Dirty water and air from a scrubber's squeegee enter the waste tank through its floor, and must be delivered into a debris basket inside.

- Datum: the underside of the tank's floor, on the axis of the entry hole.
- A welded-on connector for 38 mm tube clamps the pipe to the floor. It reaches 11 mm below the datum, and the suction hose needs about 20 mm of plain tube below that.
- The full water level is 190 mm up. Water must not run back down the pipe, with at least 20 mm in hand.
- The tank's roof is 270 mm up.
- The basket's near wall stands 125 mm from the axis, its middle 177 mm. The wall has a 52 mm hole for the pipe, its centre 229 mm up. The flow must land inside.
- The basket's steel cradle is welded to the pipe.
- Suction is 0.15 bar, and the water carries grit and fibres.

The flow has to rise above the full level and then turn sideways, so one bent tube does the job without a joint where fibres could catch. It is 38 by 1.5 mm in 304, which resists detergent and can be welded to the connector and cradle.

The tube starts 32 mm below the tank's floor, which leaves about 20 mm for the hose. It rises to a level spout whose axis is 234 mm up. With a 35 mm bore, the spout's inner lip is at 216.5 mm, 26 mm above full water. Its outside reaches 253 mm, clear of the roof.

The spout ends 155 mm from the upright's axis, 30 mm beyond the basket's near wall, so water falls inside.

The bend's centreline radius is 76 mm, twice the diameter. It is made over a mandrel, which keeps the bore round for debris, and leaves a straight end of 79 mm for the cradle.

The part in build123d (millimetres):

```python
"""Inlet pipe, drawn where it stands in the machine, z up: the datum, under the tank's floor on the hole's axis, is at (-188, 296, 690)."""

from build123d import *

ADD = Mode.ADD
CUT = Mode.SUBTRACT
PX = (1, 0, 0)
PY = (0, 1, 0)
PZ = (0, 0, 1)


def disc(d, at=(0, 0)):
    return Face(Wire.make_circle(d / 2, Plane((*at, 0))))


def facing(point, way, along=None):
    """A plane at a point, with its z axis along way."""
    return Plane(point, x_dir=along or (PY if abs(Vector(way).normalized().X) > 0.99 else Vector(PX) - Vector(way).normalized() * Vector(way).normalized().X), z_dir=way)


def on(plane, u=0, v=0, w=0):
    """A point on a plane, and the plane's normal."""
    return plane.from_local_coords((u, v, w)), plane.z_dir


def pipe(points, d, radius, mode=ADD):
    """A round bar along points, bent to radius at each corner."""
    with BuildLine(mode=Mode.PRIVATE) as path:
        FilletPolyline(*points, radius=radius) if len(points) > 2 else Line(*points)
    sweep(facing(points[0], Vector(points[1]) - Vector(points[0])) * disc(d), path.wire(), mode=mode)


TANK_SPLIT = 690
PIPE_D = 38
PIPE_WALL = 1.5
PIPE_BEND = 76
SPOUT = Vector(0.6, -0.8, 0)
SPOUT_Z = 924
SPOUT_L = 155
INLET_AT = (-188, 296)
INLET_LOW = TANK_SPLIT - 32
SPOUT_FRAME = facing((*INLET_AT, SPOUT_Z), PZ, SPOUT)
INLET_LINE = [(*INLET_AT, INLET_LOW), (*INLET_AT, SPOUT_Z), tuple(on(SPOUT_FRAME, SPOUT_L)[0])]
line = INLET_LINE

with BuildPart() as tube:
    pipe(line, PIPE_D, PIPE_BEND)
    pipe(line, PIPE_D - 2 * PIPE_WALL, PIPE_BEND, CUT)

result = tube.part
```
